Two steel brackets on each side of a farm rover hold its swing arms. Between them and the thin hull wall goes a plate that spreads their load; this is yours. Two per rover, 100 a year.

Datum: midway between the brackets, at the height of the arm pivots; x along the hull, z up.
- The wall (3 mm aluminium, with an 8 mm plate inside) has M8 clearance holes at (±50, 15), (±102, 15), (±50, 117) and (±205, 117).
- Each bracket is centred on x = ±185 and is 102 mm wide, from z = -26 to 83. Four M8 x 30 screws come from inside the hull, over a 1 mm seal, into its tapped 10 mm back, at x = ±155 and ±215, z = 15 and 63.
- A 10 mm cable passes at (±185, 41).
- Screw heads stand on the wall at x = ±267; the hull ends at z = -30.

A sliding wheel loads a bracket with 450 N m about the vertical and 440 N m about the fore-and-aft axis. Mud and spray reach everything.

The two moments pull the worst bracket screw with about 450 / (2 x 0.06) + 440 / (2 x 0.048) = 8.3 kN. A 3 mm wall alone would buckle around such a bracket, so the plate has to be stiff and reach well above it.

I use 8 mm 5052-H32, laser-cut and powder-coated. It is the same metal family as the wall, so the joint between them doesn't corrode as steel on aluminium would. The thickness also suits the given screws: 30 mm less 1 mm of seal, 8 and 3 mm of hull and 8 mm of plate leaves 10 mm of thread, the full depth of the bracket's back.

One plate, 480 x 185 mm, runs under both brackets, so each can lean on the metal between them. It ends flush with the hull's bottom and stays clear of the screw heads at ±267. Sixteen 9 mm holes match wall and brackets, and two 20 mm holes pass the cables. It is symmetric end to end, so it fits either side.

The part in CadQuery (millimetres):

```python
"""Flank plate, drawn flat: the origin is the brief's datum on the wall's outer face, x runs along the hull, y is the brief's z, and z points away from the hull. The heights in the constants are above the ground."""

import cadquery as cq

PIVOT_X, PIVOT_Z = 185, 457  # swing arm pivots, fore and aft of the middle
BELLY_Z = 427
GROMMET_HOLE = 20
PLATE = 8
FLANK = (480, BELLY_Z, 612)  # length, bottom, top
FLANK_BOLTS = [(s * x, z) for x, z in ((50, 574), (205, 574), (50, 472), (102, 472)) for s in (-1, 1)]
BACK_BOLTS = [(x, z) for x in (-30, 30) for z in (472, 520)]  # x from the pivot
GLAND_Z = 498
CLEAR = {3: 3.4, 4: 4.5, 5: 5.5, 6: 6.6, 8: 9, 10: 10.5, 12: 13}
BOTH = (-1, 1)

FLANK_HOLES = FLANK_BOLTS + [(s * PIVOT_X + x, z) for x, z in BACK_BOLTS for s in BOTH]


def make_flank_plate():
    return (
        cq.Workplane("XY")
        .center(0, (FLANK[2] + FLANK[1]) / 2 - PIVOT_Z)
        .rect(FLANK[0], FLANK[2] - FLANK[1])
        .extrude(PLATE)
        .edges("|Z")
        .fillet(4)
        .workplane(origin=(0, 0, 0))
        .pushPoints([(x, z - PIVOT_Z) for x, z in FLANK_HOLES])
        .circle(CLEAR[8] / 2)
        .cutThruAll()
        .workplane(origin=(0, 0, 0))
        .pushPoints([(s * PIVOT_X, GLAND_Z - PIVOT_Z) for s in BOTH])
        .circle(GROMMET_HOLE / 2)
        .cutThruAll()
    )


result = make_flank_plate()
```
